- Covers the gap on top of a mower's guards, between the front guard and the engine, over the battery.
- Datum: the engine's upright axis, and the top of its mounting plate.
- Engine: round fan shroud, radius 155 mm, passing up through the cover's level. The fuel pump, at its front left, reaches out to radius 164 mm, from 286 mm up.
- Side guards: outer faces 490 mm apart, tops 281 mm high.
- Front guard's top edge, 275 mm high: 184 mm ahead of the axis over the middle 375 mm, then slanting back to 157 mm at the sides.
- Fixing points: M8 through each side guard, 257 mm high, 143 and 95 mm ahead of the axis.
- Branches knock it; rain, engine heat and vibration.
- 800 needed each year.

The cover is a shallow lid: a flat top lying on the side guards, with a 43 mm flange down each side for the bolts. The flanges fit over the guards' outer faces, so the lid also ties the two sides together across the front of the engine.

A round cut-out of 160 mm radius follows the shroud with a 5 mm gap, enough to keep the sheet from rubbing on the engine. Only the fuel pump comes nearer: it overhangs the cut-out's edge by up to 4 mm, 3 mm above the sheet, so the cover is slid back under it. The front edge follows the front guard's top edge to within about 2 mm, except for a small step at each end of its lip. This leaves 25 mm of metal at the narrowest point, in the middle.

The load is only knocks, so 2 mm mild steel is enough at the sides, which the flanges stiffen. They do nothing for the flat 25 mm strip in the middle: left plain, with its ends free to tilt, about 16 N presses it down 6 mm onto the front guard's edge, and it can rattle there as the engine shakes it. So a lip, 15 mm high with rounded ends, is turned up along the middle 375 mm of the front edge. It makes the strip some 50 times as stiff, so the same 16 N bends it by less than 0.5 mm and it stays clear of the guard. Beside each end of the lip the sheet is cut back 5 mm, over a length of 12 mm, so that the bend doesn't tear it. The cover is laser cut and bent at three lines. With four 9 mm holes and no welding, it can be powder coated as a finished part and bolted on late.

The model, in FreeCAD:

```python
"""Guard cover. The origin is 223 mm behind the engine's axis, level with the top of its mounting plate; -y is ahead."""

import math
import FreeCAD as App
import Part
from FreeCAD import Vector

CLEAR = {6: 6.6, 8: 9, 10: 11, 12: 13.5, 20: 20.5, 24: 24.5}  # clearance holes by bolt size
SHEET = 2
RAIL_X = 245
ENGINE_Y = -223
GUARD_H = 281
GUARD_SLOPE = 50
GUARD_Y, GUARD_CREASE, GUARD_CORNER_Y = -638, (78, 190), -558  # foot of the slope; its half width below and above
GUARD_BOLTS, CAP_BOLT = [(-513, 31), (-440, 143), (-366, 257)], (-318, 257)  # (y, z)
SHROUD_D = 310
LIP_L, LIP_H, LIP_R, LIP_ROOT = 375, 15, 8, 5  # length, height from the sheet's underside, rounding of the ends; beside it the sheet is cut back by LIP_ROOT


def both_sides(*half):
    """Points of the +x half, then their mirror images."""
    return [*half, *[(-x, y) for x, y in reversed(half)]]


x, z, rear = RAIL_X + SHEET / 2, GUARD_H + SHEET / 2, CAP_BOLT[0] + 24
slope_top = GUARD_Y + GUARD_H / math.tan(math.radians(GUARD_SLOPE))
cheek = (GUARD_CORNER_Y - GUARD_Y) / (RAIL_X - SHEET - GUARD_CREASE[0])  # y per x on the guard's cheek
nose = slope_top - 6
corner = slope_top + (RAIL_X - SHEET - GUARD_CREASE[1]) * cheek - 6


def upper_side_edges(block, half_width, top):
    """Edges along y where the block's top meets its two sides."""
    return [
        e for e in block.Edges
        if e.CenterOfMass.z > top - 0.1 and abs(e.CenterOfMass.x) > half_width - 0.1
    ]


def channel(half_width, top, r):
    """Solid block from the flanges' lower edge to the top, with its upper edges rounded along both sides."""
    block = Part.makeBox(
        2 * half_width, rear - nose - LIP_ROOT, top - (z - 42),
        Vector(-half_width, nose + LIP_ROOT, z - 42),
    )
    return block.makeFillet(r, upper_side_edges(block, half_width, top))


def lip_block(inset, r):
    """Solid block ahead of the flat sheet, with its lower front edge rounded."""
    front, bottom = nose + inset, GUARD_H + inset
    block = Part.makeBox(LIP_L, LIP_ROOT, LIP_H, Vector(-LIP_L / 2, front, bottom))
    edges = [
        e for e in block.Edges
        if e.CenterOfMass.y < front + 0.1 and e.CenterOfMass.z < bottom + 0.1
    ]
    return block.makeFillet(r, edges)


# bent sheet
cover = channel(x + SHEET / 2, z + SHEET / 2, 2 * SHEET).cut(
    channel(x - SHEET / 2, z - SHEET / 2, SHEET)
)

# outline from above, cut out around the shroud
points = [
    Vector(px, py, 0)
    for px, py in both_sides((GUARD_CREASE[1], nose), (x - 8, corner), (x + 8, corner), (x + 8, rear))
]
outline = Part.Face(Part.makePolygon(points + points[:1])).extrude(Vector(0, 0, 2 * z))
shroud = Part.makeCylinder(SHROUD_D / 2 + 5, 2 * z, Vector(0, ENGINE_Y, 0))
cover = cover.common(outline).cut(shroud)

# lip turned up along the front edge, which stiffens the strip ahead of the shroud
lip = lip_block(0, 2 * SHEET)
lip = lip.makeFillet(LIP_R, upper_side_edges(lip, LIP_L / 2, GUARD_H + LIP_H))
lip = lip.cut(lip_block(SHEET, SHEET))
cover = cover.fuse(lip).removeSplitter()

# bolt holes through both flanges
bolts = [
    Part.makeCylinder(CLEAR[8] / 2, 2 * (x + 8), Vector(-x - 8, bolt_y, bolt_z), Vector(1, 0, 0))
    for bolt_y, bolt_z in [GUARD_BOLTS[-1], CAP_BOLT]
]
result = cover.cut(bolts)
Part.show(result)
```
